Two cameras and a computer, about 0.14 kg with their mounts, share one support at the nose of a quadcopter. The datum is the centreline at the front posts, with y rearward. The support stands on M3 posts at x ±36, y 0 and x ±32.5, y 65.5. On top, the computer's M3 holes are at x ±32.5, y 12.5 and 65.5, and a camera bracket's foot covers 40 mm of width from y -11 to 3. Below, a 42 mm wide collar grips the thermal camera's round neck from y -8 to 0. Two M3 screws at x ±16, y -4 join bracket, support and collar. The camera's 21 mm square body follows from y 0.5 to 20.5, its top 5 mm below the support, and must not roll by more than about 2°. Its USB lead rises through the support to the computer at about y 30. Cage columns stand 42.8 mm to each side. Ten a year.

A collar round a circular neck can't keep the picture level, so the support has to. Two ribs under it reach down 4.7 mm and stop 0.3 mm above the camera's flat top. Their outer edges are 8.5 mm from the axis, which limits roll to 0.3 / 8.5, or 2°. The 11 mm between the ribs lets the neck slide in from behind, and chamfers on their ends guide the body.

Ribs and plate are sintered together in PA12; ten a year don't justify a mould. The plate is 3 mm thick and 84 mm wide, so it just passes between the columns. Only a 42 mm wide nose runs forward to y -11, under the bracket's foot.

The rear posts and the computer's rear holes coincide, so two holes serve both. A 44 x 36 mm window under the computer, from y 21 to 57, lets the thermal camera's lead through and saves mass. All screw holes are 3.4 mm, with extra room for printed nylon.

CAD program (CadQuery, mm):

```python
"""Camera shelf. The brief's datum, the centreline at the front posts, is at y = -122 here; the plate's underside is z = 0, and the ribs hang below it."""

import cadquery as cq

PRINT_CLEAR = 3.4  # an M3 screw through printed nylon
WINDOW_CORNER = 8
SHELF_W, SHELF_FRONT, SHELF_REAR, SHELF_T, SHELF_NOSE = 84, -128, -51, 3, -133
SHELF_POST = (36, -122)
SHELF_WINDOW = (44, 36)
COMPUTER_Y = -83
COMPUTER_HOLES = (65, 53)
CLAMP_W = 42
CLAMP_H = 31
CLAMP_T = 8
CLAMP_FRONT = -130
CLAMP_SCREWS = 32
CLAMP_Y = CLAMP_FRONT + CLAMP_T / 2
CORE = 21
CORE_KEY, CORE_KEY_AT, CORE_PLAY = (3, 14), (7, -112), 0.3


def pair(x, y):
    return [(-x, y), (x, y)]


def four(x, y):
    return pair(x, -y) + pair(x, y)


def rounded_plate(width, depth, radius, y):
    return (
        cq.Workplane("XY")
        .center(0, y)
        .rect(width, depth)
        .extrude(SHELF_T)
        .edges("|Z")
        .fillet(radius)
    )


COMPUTER_POSTS = [(x, COMPUTER_Y + y) for x, y in four(COMPUTER_HOLES[0] / 2, COMPUTER_HOLES[1] / 2)]
CLAMP_BOLTS = pair(CLAMP_SCREWS / 2, CLAMP_Y)

plate = rounded_plate(SHELF_W, SHELF_REAR - SHELF_FRONT, 3, (SHELF_FRONT + SHELF_REAR) / 2)
nose = rounded_plate(CLAMP_W, 2 * (SHELF_FRONT - SHELF_NOSE), 1, SHELF_FRONT)
window = rounded_plate(*SHELF_WINDOW, WINDOW_CORNER, COMPUTER_Y)

ribs = (
    cq.Workplane("XY")
    .pushPoints(pair(*CORE_KEY_AT))
    .rect(*CORE_KEY)
    .extrude(-((CLAMP_H - CORE) / 2 - CORE_PLAY))
    .faces("<Z")
    .edges("|X")
    .chamfer(1)
)

shelf = (
    plate.union(nose)
    .cut(window)
    .union(ribs)
    .faces(">Z")
    .workplane(origin=(0, 0, 0))
    .pushPoints(pair(*SHELF_POST) + COMPUTER_POSTS + CLAMP_BOLTS)
    .hole(PRINT_CLEAR)
)

result = shelf
```
